Each of a toy truck's four wheels turns on a pin of its own, because the vehicle splits between its front wheels. The pin is pushed in from outside through the wheel, and must never come out again. Measure from the mouth of the hole in the plastic body.

- Hole in the body: 2.95 mm, blind, 7.6 mm deep; its floor stops the pin.
- Wheel: bore 3.2 mm, 8 mm long, with 0.4 mm of end play in all.
- A cap covers the pin's outer end and leaves a space 1.7 mm high and 19 mm wide above the wheel's seat.
- A child may pull the wheel with 90 N, outward or across; across, the load acts 6.7 mm from the hole.
- Indoor use, with damp hands.
- Four for each toy, 200,000 a year.

At 200,000 a year a headed wire pin is the cheap answer: the head is formed from the wire, with no turning waste. The low-carbon steel heads easily, and nickel keeps damp hands from rusting it.

The length follows from the stack: 7.6 in the body, 8 in the wheel and 0.4 of play make 16 mm. The shank is 3 mm. Across the wheel, 90 N x 6.7 mm bends it with 603 N·mm, about 230 N/mm² on a section modulus of 2.65 mm³, which drawn wire should bear.

The head is 5.4 mm wide, so it overlaps the bore by 1.1 mm all round. An outward pull of 90 N then presses the wheel's seat with about 6 N/mm². At 1 mm high, the head fits under the cap.

A 0.45 mm bevel starts the tip in the hole. A plain shank is only 0.05 mm wider than the hole, and would have no more than that slight squeeze, which plastic loses in time, to keep it in the body against the 90 N pull. So a diamond knurl of 0.5 mm pitch is rolled behind the bevel. At 3.1 mm over its crests it is 0.15 mm wider than the hole, and still passes the wheel's 3.2 mm bore; the program draws it as a plain band of that width. Its 5 mm of length lie wholly in the body, so the wheel turns on the plain shank. Over that length the pull shears the hole's wall with about 2 N/mm², little for a hard plastic, but the grip is unproven until pins pressed into moulded bodies have been pulled with 90 N.

The part in CadQuery (millimetres):

```python
"""Stub axle.

The origin is under the head, 8.4 mm outside the hole's mouth once the pin is home; the shank points to -z.
"""

import cadquery as cq

AXLE_D = 3
AXLE_L = 16
AXLE_HEAD_D = 5.4
AXLE_HEAD_H = 1.0
AXLE_TIP = 0.15
KNURL_D = 3.1  # over its crests
KNURL_L = 5

d = AXLE_D
length = AXLE_L
head_d = AXLE_HEAD_D
head_h = AXLE_HEAD_H
lead = AXLE_TIP

# its diamond knurl, of 0.5 mm pitch, is drawn as a band over the crests
tip = lead * d
knurl_top = tip - length + KNURL_L
pin = (
    cq.Workplane("XZ")
    .polyline([(0, head_h), (head_d / 2, head_h), (head_d / 2, 0), (d / 2, 0),
               (d / 2, knurl_top), (KNURL_D / 2, knurl_top), (KNURL_D / 2, tip - length),
               (d / 2 - tip / 2, -length), (0, -length)])
    .close()
    .revolve(360, (0, 0, 0), (0, 1, 0))
    .faces(">Z").edges().fillet(0.3)
)

result = pin
```
